A benchtop sampler's power supply, circuit board and sockets sit on its rear panel, which comes off as a unit. Positions are (y, height) from the middle of the lower edge, in mm.

- Housing: 383 wide. M3 threads at ±125, 15; ±181, 60; ±181, 215. The base pan's rear flange lies against the panel's inner face up to height 24, from −185 to 185.
- Lid: top at 299. Its end flanges come down to 283 and reach 1 inward from ±191.5. It is screwed on from behind, M3, at −160, 0 and 160, height 289.
- Power supply, 340 g, 97 high: M3 holes on 105 x 77 round −42, 96.
- Circuit board: holes on 130 x 90 round 96, 95, standing 7 off the inner face.
- Mains inlet: opening 27.5 x 47.5 at −145, 62; screws 40 apart. Earth stud, M4: −145, 115.
- D-subs at height 35: 9-way at 38 and 76, 25-way at 130.
- Pump socket: 12 mm with 11 flats, at 8, 35.

Heat: about 10 W. A shelf covers the electrics, and warm air leaves past its front edge. Its foam seal bears on the panel at 172 to 179, and splashes may run above it. 400 a year.

The panel is one flat sheet with many openings, so it is laser-cut from 1 mm DC01 and left unfolded; the housing's edges and the lid stiffen it once it is screwed on. Powder coating protects it. The earth point and the holes for clinched parts are masked, so that metal meets metal there.

It measures 382.4 x 296. Its top corners are notched by 1.7 x 14, which makes room for the lid's end flanges.

Sheet of 1 mm can't hold a thread, so lid, inlet and board get 4.2 mm holes for clinch nuts or standoffs. The supply has threads of its own and takes 3.4 mm clearance holes.

Eleven upright slots, 3.5 x 24, let air in, with about 6.8 cm² in all, as the base pan's flange covers their lowest 6. They end at 42, below supply and board. Above the foam seal there are only screw holes, so a splash finds no vent.

CAD program (build123d, mm):

```python
"""Rear panel."""

from build123d import *

SIDES = (-1, 1)
CLEAR = {3: 3.4, 4: 4.5, 5: 5.5}
CLINCH = {3: (4.2, 6.3, 1.5), 4: (5.4, 7.9, 2)}  # self-clinching nut: hole, body, height
HALF = 191.5
HEIGHT = 299
COVER_T = 1
PLATE_H = 283
PAN_SCREWS = [(s * 125, 15) for s in SIDES]
REAR_SCREWS = [(s * 181, h) for s in SIDES for h in (60, 215)]
LID_SCREWS = [(y, 289) for y in (-160, 0, 160)]
LID_NOTCH_W, LID_NOTCH_H = COVER_T + 1, HEIGHT - PLATE_H + 1  # in the rear panel, from the lid's outer corner
INLET_AT, SUPPLY_AT, BOARD_AT, EARTH_AT = (-145, 62), (-42, 96), (96, 95), (-145, 115)
SUPPLY_HOLES = [(a * 52.5, b * 38.5) for a in SIDES for b in SIDES]
BOARD_HOLES = [(a * 65, b * 45) for a in SIDES for b in SIDES]
PORT_H = 35
DE9, DB25 = (30.8, 25, 17), (53, 47, 38.4)  # D-sub: flange, screw pitch, shell
PORTS = {"host": (38, DE9), "link": (76, DE9), "io": (130, DB25)}
VENTS = [(-110 + 10 * k, 30, 24) for k in range(11)]  # all below the electrics; warm air leaves past the shelf's front edge
PUMP_AT = (8, PORT_H)
PUMP_NECK = 12
PUMP_FLATS = 11


def pump_neck(play=0):
    with BuildSketch() as neck:
        Circle((PUMP_NECK + play) / 2)
        Rectangle(2 * PUMP_NECK, PUMP_FLATS + play, mode=Mode.INTERSECT)
    return neck.sketch


with BuildPart() as panel:
    with BuildSketch(Plane.YZ):
        Rectangle(2 * HALF - 0.6, HEIGHT - 3, align=(Align.CENTER, Align.MIN))
        with Locations(*[(s * HALF, HEIGHT) for s in SIDES]):
            Rectangle(2 * LID_NOTCH_W, 2 * LID_NOTCH_H, mode=Mode.SUBTRACT)  # room for the lid's end flanges
        holes = [(PAN_SCREWS + REAR_SCREWS, CLEAR[3]), (LID_SCREWS, CLINCH[3][0]), ([EARTH_AT], 4),
                 ([Vector(SUPPLY_AT) + Vector(p) for p in SUPPLY_HOLES], CLEAR[3]), ([Vector(BOARD_AT) + Vector(p) for p in BOARD_HOLES], CLINCH[3][0]),
                 ([(INLET_AT[0] + s * 20, INLET_AT[1]) for s in SIDES], CLINCH[3][0]),
                 ([(y + s * port[1] / 2, PORT_H) for y, port in PORTS.values() for s in SIDES], 3.2)]
        for spots, d in holes:
            with Locations(*spots):
                Circle(d / 2, mode=Mode.SUBTRACT)
        with Locations(INLET_AT):
            RectangleRounded(27.5, 47.5, 2, mode=Mode.SUBTRACT)  # IEC 60320 C14 inlet with switch and fuse
        for y, port in PORTS.values():
            with Locations((y, PORT_H)):
                RectangleRounded(port[2] + 2, 10.4, 2.5, mode=Mode.SUBTRACT)  # D-sub shell
        add(Pos(PUMP_AT) * pump_neck(0.2), mode=Mode.SUBTRACT)  # socket for the wash pump
        for y, h, length in VENTS:
            with Locations((y, h)):
                SlotOverall(length, 3.5, rotation=90, mode=Mode.SUBTRACT)
    extrude(amount=-COVER_T)

result = panel.part
```
